Housing under a drone's ball hopper. Heights from its underside, angles from +x.

- Bowl: flange, 92 mm in radius, rests at 45.9; six screws at radius 86, from 30° in 60° steps, shared with the funnel.
- Metering wheel: 160 mm across, underside at 33, hollow round the bearing.
- Bearing housing: 38 mm flange at 43, centred, three screws on a 30 mm circle.
- Outlet for 20 mm balls: radius 64, at 60°; 3 mm light barrier across it at 16.
- Servo bracket: hangs at 23, screws at (49.5, 23) and (49.5, -43).
- Circuit board: hangs at 22.5, screws at (-35, ±26) and (-66, ±24).
- Floor: 181 mm disc at 2.5, held at its edge.
- Leads: 12 mm grommet at 105°, height 14.5; 20 x 6 mm slot for the ribbon's plug and gland at 180°, height 11.5 to 17.5, gland's screw at 7.5.

Bevel gears, radius 23.5, turn below the bearing. Balls: up to 12 N. Outdoors; 40 a year.

So many seats on one axis are best held by one piece. It has undercuts inside and out, and 40 a year can't carry a mould with slides, so it is sintered in PA12.

The wall is mostly 2 mm. A 2.5 mm deck with its top at 31.5 leaves the wheel 1.5 mm, far too little for a ball. In the middle the deck rises into a tower, hollow to 26 mm radius for the gears, whose top locates the bearing flange in a shallow rim.

Six bosses at the wall are drilled right through. Funnel screws enter from above and floor screws from below, so one ring of bosses serves both. The servo bracket and board hang from bosses under the deck, all reached before the floor closes.

The outlet is a 26 mm tube running down almost to the floor, with sockets for the light barrier on both sides. The grommet has a thickened ring in the wall, and the ribbon's slot takes its gland, with a screw hole below it.

The part in FreeCAD (millimetres):

```python
"""Base."""

import FreeCAD as App
import Part
from FreeCAD import Vector
from math import cos, radians, sin

PILOT = 2.3
SMALL_CLEAR = 2.5
BASE_WALL, BASE_H = 2, 56
BASE = ((93, 0), (93, 11), (90, 22), (88.5, 22.5), (88.5, 31.5), (94, 33), (94, 35), (93, 35.5), (97, BASE_H))
RIB_ANGLE, RIB_W, RIB_R, BOSS_R, BOSS_D = 30, 5, 92.5, 86, 7
FLOOR_T = 1
FLOOR_H = 2.5
DECK_H, DECK_T, TOWER_H, TOWER_R = 29, 2.5, 43, 26
OUTLET_ANGLE, OUTLET_D, BEAM_H = 60, 26, 16
GROMMET_ANGLE, GROMMET_D, GROMMET_LIP, INLET_H = 105, 12, 15, 14.5  # the hole passes a JST PH plug of 4 poles
RIBBON_SLOT_W, RIBBON_SLOT_H = 20, (11.5, 17.5)  # passes a JST PH plug of 8 poles
GLAND_BACK = 85
GLAND_SCREW_H = 7.5
BOWL_SEAT = 46
FLANGE_EXTRA = 0.1  # the bowl's formed flange is this much thicker than the bowl's 1.25 mm wall, so its seat is lower by as much
POCKET_R = 64
HOUSING_LIP = 14.2
FLANGE_D = 38
FLANGE_PCD = 30
SERVO_Y = -10
EAR_X = 42.5
EAR_T = 2.5
BRACKET_T = 9
BRACKET_FOOT = 33
BRACKET_H = 23
DRIVE_HOLES, DRIVE_BOARD_H = ((-35, -26), (-35, 26), (-66, -24), (-66, 24)), 22.5
X, Y, Z = Vector(1, 0, 0), Vector(0, 1, 0), Vector(0, 0, 1)


def polar(radius, angle):
    return radius * cos(radians(angle)), radius * sin(radians(angle))


def ring(radius, count, start=0):
    return [polar(radius, start + 360 * i / count) for i in range(count)]


ON_OUTLET = App.Placement(Vector(*polar(POCKET_R, OUTLET_ANGLE), 0), App.Rotation(Z, OUTLET_ANGLE))
BEAM_ENDS = [ON_OUTLET * App.Placement(Vector(0, 0, BEAM_H), App.Rotation(X, 90 * s))
             * App.Placement(Vector(0, 0, -OUTLET_D / 2 - 6), App.Rotation()) for s in (1, -1)]
ON_GLAND_SCREW = App.Placement(Vector(-BASE[0][0], 0, GLAND_SCREW_H), App.Rotation(Y, -90))
BOSSES = ring(BOSS_R, 6, RIB_ANGLE)
FLANGE_HOLES = ring(FLANGE_PCD / 2, 3)
BRACKET_FEET = [(EAR_X + EAR_T + BRACKET_T / 2, SERVO_Y + s * BRACKET_FOOT) for s in (1, -1)]


def cylinders(points, diameter, start, end, plane):
    return [Part.makeCylinder(diameter / 2, end - start, Vector(x, y, start)).transformed(plane.toMatrix())
            for x, y in points]


def bosses(part, points, diameter, start, end, plane=App.Placement()):
    """Round bosses between two levels of a plane."""
    return part.fuse(cylinders(points, diameter, start, end, plane)).removeSplitter()


def holes(part, points, diameter, start, end, plane=App.Placement()):
    return part.cut(cylinders(points, diameter, start, end, plane))


CENTRE = [(0, 0)]


def block(x, y, z):
    """A box between two values on each axis."""
    return Part.makeBox(x[1] - x[0], y[1] - y[0], z[1] - z[0], Vector(x[0], y[0], z[0]))


def at_ribs(shape):
    """Copies of a shape, one at each rib."""
    count = len(BOSSES)
    return [shape.rotated(Vector(0, 0, 0), Z, RIB_ANGLE + 360 * i / count) for i in range(count)]


def turned(profile):
    """A body of revolution about z from its (radius, height) corners."""
    points = [Vector(r, 0, h) for r, h in profile]
    section = Part.Face(Part.makePolygon(points + points[:1]))
    return section.revolve(Vector(0, 0, 0), Z, 360)


deck_top, floor_top, outlet = DECK_H + DECK_T, FLOOR_H + FLOOR_T, [polar(POCKET_R, OUTLET_ANGLE)]
inside = [(BASE[-1][0] - BASE_WALL, BASE_H), (91, 35.5), (86.5, 33.5), (86.5, deck_top), (TOWER_R + 2, deck_top), (TOWER_R + 2, TOWER_H - 6), (FLANGE_D / 2 + 2.2, TOWER_H + 1.5),
          (FLANGE_D / 2 + 0.15, TOWER_H + 1.5), (FLANGE_D / 2 + 0.15, TOWER_H), (HOUSING_LIP / 2, TOWER_H), (HOUSING_LIP / 2, TOWER_H - 2.5), (FLANGE_D / 2, TOWER_H - 2.5),
          (TOWER_R, TOWER_H - 8), (TOWER_R, DECK_H), (86.5, DECK_H), (86.5, 21.5), (88, 21), (91, 10.5), (91, 0)]
base = turned([*BASE, *inside])
base = base.fuse(at_ribs(block((BOSS_R + 1, RIB_R), (-RIB_W / 2, RIB_W / 2), (11, 33)))).removeSplitter()
base = base.fuse(at_ribs(block((BOSS_R, BOSS_R + 6), (-1, 1), (floor_top, floor_top + 7)))).removeSplitter()
base = base.cut(at_ribs(block((89.5, 94.5), (-2.5, 2.5), (0, FLOOR_H))))
base = bosses(base, BOSSES, BOSS_D, floor_top, BOWL_SEAT - FLANGE_EXTRA)
base = holes(base, BOSSES, PILOT, 0, BOWL_SEAT)
base = bosses(base, FLANGE_HOLES, BOSS_D, TOWER_H - 7.5, TOWER_H)
base = holes(base, FLANGE_HOLES, PILOT, DECK_H, TOWER_H)
base = bosses(base, outlet, OUTLET_D + 4, floor_top + 0.3, DECK_H)
for end in BEAM_ENDS:
    base = bosses(base, CENTRE, 7, 1, 6, end)
    base = holes(base, CENTRE, 3.3, 0, 8, end)
base = holes(base, outlet, OUTLET_D, 0, deck_top)
for points, height in ((BRACKET_FEET, BRACKET_H), (DRIVE_HOLES, DRIVE_BOARD_H)):
    base = bosses(base, points, BOSS_D, height, DECK_H)
    base = holes(base, points, PILOT, height, deck_top)
grommet = App.Placement(Vector(0, 0, 0), App.Rotation(Z, GROMMET_ANGLE) * App.Rotation(Y, Z, X))
base = holes(base, [(0, INLET_H)], GROMMET_LIP + 2, 84, 95, grommet)
base = bosses(base, [(0, INLET_H)], GROMMET_LIP + 4, 87, 93, grommet)
base = holes(base, [(0, INLET_H)], GROMMET_LIP + 1, 89.5, 95, grommet)
base = holes(base, [(0, INLET_H)], GROMMET_D, 84, 95, grommet)
base = base.cut(block((-95, -GLAND_BACK), (-RIBBON_SLOT_W / 2, RIBBON_SLOT_W / 2), RIBBON_SLOT_H))
base = holes(base, CENTRE, SMALL_CLEAR, -BASE_WALL - 1, 1, ON_GLAND_SCREW)

result = base.removeSplitter()
Part.show(result)
```
